Please design the body that carries heat from a dry bath's floor to 24 microcentrifuge tubes. We need 1,500 a year.

Datum: centre of the chamber floor, x along its 91.4 mm side, y along its 77.5 mm side, z up. The body stands loose on the floor, at up to 150 °C, and must keep 0.3 mm of total play. Its top is at z = 50.8 mm.

- Tubes: upright at x = ±7.6, ±22.8, ±38.0 and y = ±9, ±27. Polypropylene, body 10.8 mm, round end, 39 to 40.6 mm long; rims at least 8 mm above the top.
- Lifter: M5 x 0.8 tip at x = y = 0, 8 mm long, its shoulder on the top face; pulls 35 N.
- Thermometer: stem up to 7 mm at x = 15.2, y = 0, tip within 3 mm of tube-end level.

Mass at most 0.9 kg, heat capacity at least 600 J/K. Washed with soap and ethanol, autoclaved at 121 °C.

Conducting well within 0.9 kg points to aluminium. I mill 6061-T6 bar, because cast wells would need draft and lose their fit. Clear anodising guards it in washing.

At 90.2 x 76.5 mm a square body keeps 0.47 mm of play across the width when hot and at its largest. It stays solid below the wells: 0.76 kg x 896 J/kg K gives 680 J/K.

Wells are 11.1 mm, so a warm tube still slides, with a 0.5 mm lead-in and a half-round bottom to follow the tube's end. A depth of 30.5 mm leaves the shortest tube 8.5 mm proud, and 20.3 mm of base to spread heat. The given positions leave only 1.55 mm of wall at each end, which needs care in handling.

The thermometer well is 7.2 mm and equally deep. The M5 thread runs 10 mm deep, so the lifter's shoulder seats first; 35 N over about 63 mm² of thread is 0.6 MPa, so no insert is needed.

The part in CadQuery (millimetres):

```python
"""Block."""

from math import radians, sqrt, tan
import cadquery as cq

LENGTH, WIDTH, HEIGHT = 90.2, 76.5, 50.8
EDGE = 0.6  # chamfer on all twelve edges
COLUMNS, ROWS = 6, 4
COLUMN_PITCH, ROW_PITCH = 15.2, 18  # the caps' hinges lie along the wider pitch
WELL_D = 11.1  # standard hole for 2.0 ml microtubes (body 10.8), drilled
WELL_DEPTH = 30.5  # a tube of 39 to 40.6 stands 8.5 to 10.1 proud, for gloved fingers or a gripper
SEAT_R = WELL_D / 2  # the well's bottom follows the tube's round end
POINT_ANGLE = 118  # the two small holes end in the drill's cone
LEAD_IN = 0.5
PROBE_D = 7.2  # thermometer well, for stems to 7
PROBE_AT = (COLUMN_PITCH, 0)  # amid four wells; off centre, so it shows which way the block stands
PROBE_DEPTH = WELL_DEPTH  # the bulb is level with the samples
LIFTER_AT = (0, 0)  # over the centre of mass
THREAD_D, THREAD_PITCH = 5, 0.8  # ISO metric M5, for the bath's block lifter
THREAD_MOUTH = 5.5
THREAD_DEPTH = 10
TAP_DRILL_D = THREAD_D - THREAD_PITCH
TAP_DRILL_DEPTH = 15  # to the point
WELL_MOUTH = WELL_D + 2 * LEAD_IN
PROBE_MOUTH = PROBE_D + 2 * LEAD_IN


def point_length(d):
    return d / 2 / tan(radians(POINT_ANGLE / 2))


def blind_hole(d, depth, mouth):
    """A drilled hole below z = 0, with a 90 degree countersink."""
    return (
        cq.Workplane("XZ")
        .polyline([(0, 0), (0, -depth), (d / 2, point_length(d) - depth),
                   (d / 2, (d - mouth) / 2), (mouth / 2, 0)])
        .close()
        .revolve(360, (0, 0, 0), (0, 1, 0))
    )


def tube_well():
    """A round-bottomed well below z = 0, with a 90 degree countersink."""
    seat_z = SEAT_R - WELL_DEPTH
    return (
        cq.Workplane("XZ")
        .moveTo(0, -WELL_DEPTH)
        .threePointArc((SEAT_R / sqrt(2), seat_z - SEAT_R / sqrt(2)), (SEAT_R, seat_z))
        .lineTo(WELL_D / 2, -LEAD_IN)
        .lineTo(WELL_MOUTH / 2, 0)
        .lineTo(0, 0)
        .close()
        .revolve(360, (0, 0, 0), (0, 1, 0))
    )


well = tube_well()
probe_well = blind_hole(PROBE_D, PROBE_DEPTH, PROBE_MOUTH)
tap_drill = blind_hole(TAP_DRILL_D, TAP_DRILL_DEPTH, THREAD_MOUTH)
wells = (
    cq.Workplane("XY", origin=(0, 0, HEIGHT))
    .rarray(COLUMN_PITCH, ROW_PITCH, COLUMNS, ROWS)
    .eachpoint(lambda loc: well.val().moved(loc), True)
)

block = (
    cq.Workplane("XY")
    .box(LENGTH, WIDTH, HEIGHT, centered=(True, True, False))
    .edges("|Z").chamfer(EDGE)
    .faces("<Z or >Z").edges().chamfer(EDGE)
    .cut(wells)
    .cut(probe_well.translate((*PROBE_AT, HEIGHT)))
    .cut(tap_drill.translate((*LIFTER_AT, HEIGHT)))
    .faces(">Z").workplane(origin=(0, 0, HEIGHT))
    .pushPoints([LIFTER_AT])
    .hole(THREAD_D, THREAD_DEPTH)
)

result = block
```
